When a robot loses power, a sprung bolt drops 3 mm and locks the joint; this part is the bolt's head, by which a rescuer lifts it again. The bolt's 2.5 mm stem rises from the flat top of a solenoid and ends in a shoulder with an M2 stud 2.4 mm long, 4 mm above the solenoid when the bolt is up and 1 mm when it is down. A pointed pin 4 mm thick slides in across the solenoid, close beside the stem, and has to raise the bolt fully and keep it there; on some joints the tool can only come from above, with an M2 thread at its end. The head goes on last, by hand and with thread locker, so that it stays on the stud when the tool is unscrewed, and 14,000 are used a year.

The pin's point travels 2 mm above the solenoid, while the dropped head hangs at 1 mm. So the underside needs a slope that catches the point: from a flat 7 mm across it rises by 2 mm to the full 12 mm. With the bolt down, the slope spans 1 to 3 mm, and the point meets its middle with 1 mm to spare either way.

As the pin goes on, it wedges the head up to 4 mm, the bolt's full stroke. Its top line then lies 3.25 mm from the bolt's axis, under the flat, so the head rests there and does not push the pin out.

The head is 5 mm high and threaded M2 right through. The stud fills 2.4 mm, and the rest takes the tool that pulls from above. It is a small round part with a thread, so I turn it from free-cutting steel and blacken it.

The model, in FreeCAD:

```python
"""Release cone. The brake bolt's head, screwed on by hand. z = 0 is its flat underside, which sits on the bolt's shoulder; +Z points away from the solenoid. With the bolt down, its cone spans 1 mm to each side of the unlocking pin's point"""

import FreeCAD as App
import Part
from FreeCAD import Vector

EDGE = 0.4
BOLT_HEAD = (12, 5)
BOLT_CONE = (2.5, 2)
PULL_THREAD = 2


def outline(corners):
    """A face in the XZ plane from corners (u, v)."""
    points = [Vector(u, 0, v) for u, v in corners]
    return Part.Face(Part.makePolygon(points + points[:1]))


def release_cone_section(bore):
    (size, height), (wide, rise) = BOLT_HEAD, BOLT_CONE
    return [(bore / 2, 0), (size / 2 - wide, 0), (size / 2, rise), (size / 2, height - EDGE), (size / 2 - EDGE, height), (bore / 2, height)]


corners = release_cone_section(PULL_THREAD)

result = outline(corners).revolve(Vector(0, 0, 0), Vector(0, 0, 1), 360)
Part.show(result)
```
